- A fixed front panel beside a cabinet door that carries the operator's controls.
- Its place is 126 mm wide and 670 mm high. Datum: the lower outer corner, at the cabinet's side wall.
- Four controls for standard 22.3 mm holes sit 56 mm in from the wall, at heights of 270 mm (main switch, 68 mm square front), 378, 470 and 570 mm (emergency stop).
- Contact blocks reach 46 mm behind the panel.
- The panel's face must be flush with the door, 25 mm ahead of the side wall's front edge. Only the side wall can hold it; the other long edge is free, 2 mm from the door.
- That free edge is also the door's catch: at a height of 392 mm the lock's cam turns in behind it, 25 mm behind the panel's face.
- People hit the stop button hard.
- Steel cabinet, indoors. 150 a year.

Held along one edge and struck by hand, a flat sheet would flap. I fold all four edges back by 25 mm, which makes a shallow tray. The folds stiffen the free edge, and they also bridge the 25 mm to the side wall, where the outer one is welded and backed by two straps. The one beside the door ends 25 mm behind the face, just where the lock's cam needs an edge to catch.

2 mm DC01 is enough with those folds. It is laser cut, holes included, and bent with a 2 mm inside radius. The flanges stop 5 mm short of each corner, so they don't collide in the press brake and the corners need no welding.

The four 22.3 mm holes lie on one line, 56 mm from the wall. The main switch's 68 mm front then covers 22 to 90 mm of the width and stays on the flat face. The tray is open behind, so the contact blocks have free room.

The part in build123d (millimetres):

```python
"""Control strip, face down: the outer face lies on z = 0 and the folds rise to z = 25.

The origin is the middle of the face. The side wall is at x = -63, and y runs down: a height above the lower edge is 335 - y.
"""

import math
from build123d import *

X, Y, Z = Vector(1, 0, 0), Vector(0, 1, 0), Vector(0, 0, 1)
ADD = Mode.ADD
CUT = Mode.SUBTRACT


def near(y, x=0, z=0):
    return Plane((x, y, z), X, -Y)


def front(x, y=0, z=0):
    return Plane((x, y, z), Y, X)


def back(x, y=0, z=0):
    return Plane((x, y, z), Y, -X)


def both(v):
    return -v, v


CENTRE = [(0, 0)]
CABINET_DEPTH = 550
PANEL_T = 2
DOOR_DEPTH = 25
DOOR_BOTTOM = 230
DOOR_TOP = 900
STRIP_WIDTH = 126
CONTROLS = {name: front(CABINET_DEPTH + DOOR_DEPTH, 56, z) for name, z in (("Stop button", 800), ("Key switch", 700), ("Pilot lamp", 608), ("Main switch", 500))}
CONTROL_HOLE = 22.3
STRIP_SEAT = back(CABINET_DEPTH + DOOR_DEPTH, STRIP_WIDTH / 2, (DOOR_BOTTOM + DOOR_TOP) / 2)


def tangents(circles, inset=0):
    """The straight runs of an outline, from each circle to the next."""
    rounds = [(Vector(c[0], c[1]), (c[2] if len(c) > 2 else 0) - inset) for c in circles]
    runs = []
    for (a, ra), (b, rb) in zip(rounds, rounds[1:] + rounds[:1]):
        angle = math.atan2(b.Y - a.Y, b.X - a.X) - math.acos((ra - rb) / (b - a).length)
        out = Vector(math.cos(angle), math.sin(angle))
        runs.append((a + out * ra, b + out * rb))
    return runs


def outline(circles, inset=0):
    """A sketch of arcs and their tangents."""
    runs, edges = tangents(circles, inset), []
    for (a, b), (c, _) in zip(runs, runs[1:] + runs[:1]):
        edges.append(Edge.make_line(a, b))
        if (c - b).length > 1e-6:
            edges.append(Edge.make_tangent_arc(b, b - a, c))
    return Face(Wire(edges))


def slab(face, circles, height, mode=ADD, inset=0, edge=0, taper=0):
    """Extrudes an outline from a face; edge rounds its far rim."""
    sketch, way = face * outline(circles, inset), face.z_dir * height
    if taper:
        end = face.offset(height) * outline(circles, inset + abs(height) * math.tan(math.radians(taper)))
        solid = Solid.make_loft([sketch.outer_wire(), end.outer_wire()], ruled=True)
    else:
        solid = Solid.extrude(sketch, way)
    if edge:
        solid = solid.fillet(edge, solid.faces().sort_by(Axis(face.origin, way))[-1].edges())
    return add(solid, mode=mode)


def rod(face, d, z0, z1, x=0, y=0):
    return Solid.make_cylinder(d / 2, z1 - z0, Plane(face.location * Pos(x, y, z0)))


def disc(d, z0, z1, mode=ADD, face=Plane.XY, points=CENTRE):
    add([rod(face, d, z0, z1, x, y) for x, y in points], mode=mode)


def folded(face, path, t, length, radius=0):
    """Sheet of thickness t, bent along a path that is its middle line, and extruded from a face."""
    middle, points = (radius or t) + t / 2, [Vector(p) for p in path]
    ways = [(b - a).normalized() for a, b in zip(points, points[1:])]
    right, left = [], []
    for corner, a, b in zip(points[1:], ways, ways[1:]):
        turn = math.copysign(1, a.cross(b).Z)
        centre = corner + (b - a).normalized() * (middle / math.cos(math.radians(a.get_angle(b) / 2)))
        right.append((centre.X, centre.Y, turn * middle + t / 2))
        left.append((centre.X, centre.Y, t / 2 - turn * middle))
    ends = [p + w.cross(Z) * s for p, w in ((points[0], ways[0]), (points[-1], ways[-1])) for s in both(t / 2)]
    a, b, c, d = [(p.X, p.Y) for p in ends]
    slab(face, [a, b, *right, d, c, *left[::-1]], length)


def pan(width, height, depth, t):
    """A tray on z = 0 with four flanges folded up."""
    for face, span, run in ((near(height / 2 - 2 * t - 1), width, height), (front(2 * t + 1 - width / 2), height, width)):
        half = (span - t) / 2
        folded(face, [(-half, depth), (-half, t / 2), (half, t / 2), (half, depth)], t, run - 4 * t - 2)


width = STRIP_WIDTH
height = DOOR_TOP - DOOR_BOTTOM
holes = [tuple(STRIP_SEAT.to_local_coords(seat.origin))[:2] for seat in CONTROLS.values()]

with BuildPart() as panel:
    pan(width, height, DOOR_DEPTH, PANEL_T)
    if holes:
        disc(CONTROL_HOLE, 0, PANEL_T, CUT, points=holes)

result = panel.part
```
